- Closes the tail of a quadcopter between two plates and carries the video antenna's socket.
- Datum: the middle of the rear face's lower edge; y forward, z up.
- Plates at z 0 and z 8, 35 mm wide, with 4 mm corner radii.
- Two M3 bolts at x ±13.5, y 4, each inside a metal spacer 5 mm across and 7.7 mm long.
- SMA socket: flange 16 x 5.7 x 1.65 mm with rounded ends. Its 1/4-36 thread is 9 mm long, points aft and needs a 6.5 mm hole. A cable leaves forward.
- Outside, the thread takes a 2 mm nut and then 4.3 mm of the antenna. Both are tightened with a spanner while the flange is out of reach.
- The antenna sticks out and gets knocked in crashes.
- 300 a year.

The socket has to resist a spanner although nobody can hold it from inside. A pocket 16.6 x 6 mm therefore keys its flange against turning, and the nut goes on outside.

The thread's length sets the rear wall. With 2.4 mm of wall and a 2 mm nut, 4.6 mm of thread is left, and the antenna needs 4.3. In front of the flange the block is open, so the socket slides in from there and its cable has room.

The block is 8 mm high and follows the plates' 35 mm width and corners. It is 10 mm deep. Holes of 5.3 mm fit over the spacers, which take the bolts' force once the plastic has been squeezed by 0.3 mm.

PA12, sintered lying flat, needs no mould for 300 pieces a year.

The model, in CadQuery:

```python
"""Tail block. Closes the gap at the tail. A pocket keys the antenna socket's flange; the nut stands outside, where a spanner reaches it. Origin: the middle of its rear face's lower edge."""

import cadquery as cq

ARM_T = 8
TAIL_Y = -82.5
DECK_HALF = 17.5
CORNER_R = 4
POST_D = 5
TAIL_BOLT_X, TAIL_BOLT_Y = DECK_HALF - CORNER_R, TAIL_Y + CORNER_R
SMA_HOLE = 6.5  # SMA bulkhead, 1/4-36
PRINT_PLAY = 0.3
BLOCK_L, BLOCK_WALL = 10, 2.4  # tail block
SMA_FLANGE_W = 16
SMA_FLANGE_H = 5.7
SMA_FLANGE_T = 1.65
SPACER_SEAT = POST_D + PRINT_PLAY
TAIL_BOLTS = [(side * TAIL_BOLT_X, TAIL_BOLT_Y) for side in (1, -1)]

pocket_w = SMA_FLANGE_W + 2 * PRINT_PLAY

block = (
    cq.Workplane("XY")
    .box(2 * DECK_HALF, BLOCK_L, ARM_T, centered=(True, False, False))
    .edges("|Z and <Y")
    .fillet(CORNER_R)
    .edges("|Z and >Y")
    .fillet(2)
)
spacer_seats = (
    cq.Workplane("XY")
    .pushPoints([(x, y - TAIL_Y) for x, y in TAIL_BOLTS])
    .circle(SPACER_SEAT / 2)
    .extrude(ARM_T)
)
recess = cq.Workplane("XY", origin=(0, BLOCK_WALL + SMA_FLANGE_T, 0)).box(
    pocket_w, BLOCK_L, ARM_T, centered=(True, False, False)
)
flange_pocket = (
    cq.Workplane("XZ", origin=(0, BLOCK_WALL, ARM_T / 2))
    .slot2D(pocket_w, SMA_FLANGE_H + PRINT_PLAY)
    .extrude(-SMA_FLANGE_T)
)
sma_hole = (
    cq.Workplane("XZ", origin=(0, 0, ARM_T / 2))
    .circle(SMA_HOLE / 2)
    .extrude(-BLOCK_L)
)

result = block.cut(spacer_seats).cut(recess).cut(flange_pocket).cut(sma_hole)
```
